- Carries a forward-looking camera under the nose of a drone, on soft mounts that keep rotor vibration out of the picture.
- Datum: the centre of the camera's 1/4-20 thread, in its flat top face. The camera weighs 75 g and hangs below; its screw comes from above, with a head 11 mm wide.
- Four silicone dampers hang from the hub at 26 mm either side of the datum and 9 mm fore and aft. Their lower faces are 20 mm above it.
- Each damper is 12 mm across, is drawn through a 6 mm hole in 1.5 mm sheet, and gives 0.4 N/mm.
- The rotors hover at about 70 Hz.
- Rain and sun.
- 60 a year.

Camera and dampers lie on two levels, 20 mm apart, so the natural shape is a hat: a web for the camera and two flanges for the dampers. One strip of sheet, cut by laser and bent four times, gives both.

I take 5052-H32, 1.52 mm thick, because the dampers are made for 1.5 mm sheet and this alloy bends well at a 2 mm inside radius. The web is 32 mm wide, which leaves the screw's head room between the walls. The flanges reach 32 mm from the middle, so 3 mm of metal remains outside each 6 mm hole, and the dampers sit on flat sheet clear of the bends. The strip is 30 mm deep for the same 3 mm at its edges.

The bracket weighs about 11 g. With camera and screw that makes 89 g on 1.6 N/mm: about 21 Hz, well under the rotors' 70. The camera's hole is 6.7 mm, a free fit for its screw.

The model, in OpenSCAD:

```openscad
// Camera bracket. A hat section; origin under the middle of its web.

$fn = 96;

FLOOR_Z = 422;
LOWER_T = 3;
BELLY_Z = FLOOR_Z - LOWER_T;
DAMPER = [12, 10];
DAMPER_NECK = 6;
CAMERA_Y = -156;
CAMERA_TOP = 389;
CAMERA_DAMPERS = [for (x = [-26, 26], y = [-9, 9]) [x, CAMERA_Y + y]];
HAT_T = 1.52;
HAT_R = 2;
HAT_W = 30;
HAT_WEB = 32;
HAT_SPAN = 64;
TRIPOD_CLEAR = 6.7;
HAT_H = BELLY_Z - DAMPER[1] - CAMERA_TOP;
eps = 0.01;

// Points of an arc about c, from angle a to angle b.
function arc(c, r, a, b, n = $fn / 4) =
    [for (i = [0:n]) let (w = a + (b - a) * i / n) c + r * [cos(w), sin(w)]];

module side() {
    web = HAT_WEB / 2;
    span = HAT_SPAN / 2;
    t = HAT_T;
    low = [web - t - HAT_R, t + HAT_R];        // centre of the bend at the web
    high = [web + HAT_R, HAT_H - t - HAT_R];   // centre of the bend at the flange
    half = concat(
        arc(low, HAT_R + t, -90, 0),
        arc(high, HAT_R, 180, 90),
        [[span, HAT_H - t], [span, HAT_H]],
        arc(high, HAT_R + t, 90, 180),
        arc(low, HAT_R, 0, -90)
    );
    polygon(concat(half, [for (i = [len(half) - 1:-1:0]) [-half[i][0], half[i][1]]]));
}

module hole(d, depth) {
    translate([0, 0, -eps])
        cylinder(d = d, h = depth + 2 * eps);
}

module bracket() {
    difference() {
        rotate([90, 0, 0])
            linear_extrude(height = HAT_W, center = true)
                side();
        hole(TRIPOD_CLEAR, HAT_T);
        for (p = CAMERA_DAMPERS)
            translate([p[0], p[1] - CAMERA_Y, HAT_H - HAT_T])
                hole(DAMPER_NECK, HAT_T);
    }
}

bracket();
```
